In our laboratory gripper a motor in the wrist moves the jaws in the hand, through a hollow spindle. Design the shaft that joins them. Zero is the outside of the hand's back; plus is toward the fingers.

The motor's shaft is Ø6 with a flat 2.5 from the axis. It points at the hand and ends at −35.2; the plate that carries the motor ends at −40. The heads of the motor's screws, on that plate, leave Ø13 free round the axis. The spindle reaches from −33.4 forward, with a 7 bore. A 6 × 13 × 5 bearing sits at 1 to 6. Beyond it a pinion of bore 6 spans 6.4 to 18.4, and its M3 set screw is at 15.4.

Torque is at most 0.88 N m either way, when the brake holds. The pinion drives two opposite racks, so side forces cancel. The shaft is inserted from the wrist side. 300 a year.

Only torque acts on it, and Ø6 carries that easily: 16 × 880/(π × 5.98³) = 21 MPa in the full round, and somewhat more at the flat. The diameter thus follows the bearing and pinion, and leaves 0.5 a side in the spindle. It is turned to 5.98, which gives retaining compound room in the bearing.

I make the coupling in one piece with the shaft, so there is one joint fewer to slip. A Ø12 head, 6 long, has a socket of Ø6 × 5 for the motor's shaft, and an M2.5 set screw at −37 bears on the motor's flat. The head lies from −39.7 to −33.7, 0.3 clear of both the motor's plate and the spindle. It can't pass the 7 bore, which suits insertion from the wrist.

At the finger end a flat, 2.5 from the axis and 6 long, takes the pinion's set screw. Material is 303 stainless, which turns cleanly on so slender a piece.

CAD program (build123d, mm):

```python
"""Grip shaft."""

from build123d import *

BOND = 0.02
LEAD_IN = 0.4
DRILL_POINT = 0.3  # height of a 118 degree point, in diameters
SHAFT_D = 6
SHAFT_FLAT = 2.5
WRIST_FRONT = 44
WRIST_END_T = 5
WRIST_LUG_H = 11
BASE_FACE = WRIST_FRONT - WRIST_END_T
BASE_TOP = BASE_FACE - WRIST_LUG_H
GEAR_W = 5
GEAR_HUB_L = 2
PINION_L = 12
GEAR_Z = BASE_TOP - GEAR_HUB_L - GEAR_W
HAND_Z = 52
SPINDLE_FLANGE_T = 3
SPINDLE_TOP = GEAR_Z - 2.4 - HAND_Z
COUPLING_D, COUPLING_L, SOCKET_DEPTH = 12, 6, 5  # head of the grip shaft
HAND_BACK = 3
RACK_Z = HAND_BACK + SPINDLE_FLANGE_T + 0.4
DOWN = (Align.CENTER, Align.CENTER, Align.MAX)


def holes(face, points, d, depth, pointed=False):
    with Locations(face), Locations(*points):
        Cylinder(d / 2, depth, align=DOWN, mode=Mode.SUBTRACT)
        if pointed:
            with Locations((0, 0, -depth)):
                Cone(0, d / 2, DRILL_POINT * d, align=DOWN, mode=Mode.SUBTRACT)


def turned(*outline):
    """The half section through the z axis, from (diameter, z) corners; a third number chamfers that corner."""
    with BuildSketch(Plane.XZ) as section:
        Polygon(*[(p[0] / 2, p[1]) for p in outline], align=None)
        for d, z, size in (p for p in outline if len(p) == 3):
            chamfer(section.vertices().sort_by_distance((d / 2, z, 0))[0], size)
    return section.sketch


def block(x, y, z, mode=Mode.ADD):
    with Locations((sum(x) / 2, sum(y) / 2, sum(z) / 2)):
        Box(abs(x[1] - x[0]), abs(y[1] - y[0]), abs(z[1] - z[0]), mode=mode)


COUPLING_TOP, GRIP_SHAFT_END = SPINDLE_TOP - 0.3 - COUPLING_L, RACK_Z + PINION_L
COUPLING_SCREW_Z, GRIP_FLAT_Z = COUPLING_TOP + 2.7, GRIP_SHAFT_END - 6
GRIP_SHAFT_OUTLINE = [(0, COUPLING_TOP + SOCKET_DEPTH), (SHAFT_D, COUPLING_TOP + SOCKET_DEPTH), (SHAFT_D, COUPLING_TOP, 0.3), (COUPLING_D, COUPLING_TOP, 0.3), (COUPLING_D, COUPLING_TOP + COUPLING_L, 0.3),
                      (SHAFT_D - BOND, COUPLING_TOP + COUPLING_L), (SHAFT_D - BOND, GRIP_SHAFT_END, LEAD_IN), (0, GRIP_SHAFT_END)]

with BuildPart() as shaft:
    revolve(turned(*GRIP_SHAFT_OUTLINE), Axis.Z)
    holes(Plane.YZ.offset(COUPLING_D / 2), [(0, COUPLING_SCREW_Z)], 2.5, COUPLING_D / 2)
    block((SHAFT_FLAT, SHAFT_D), (-SHAFT_D, SHAFT_D), (GRIP_FLAT_Z, GRIP_SHAFT_END), Mode.SUBTRACT)

result = shaft.part
```
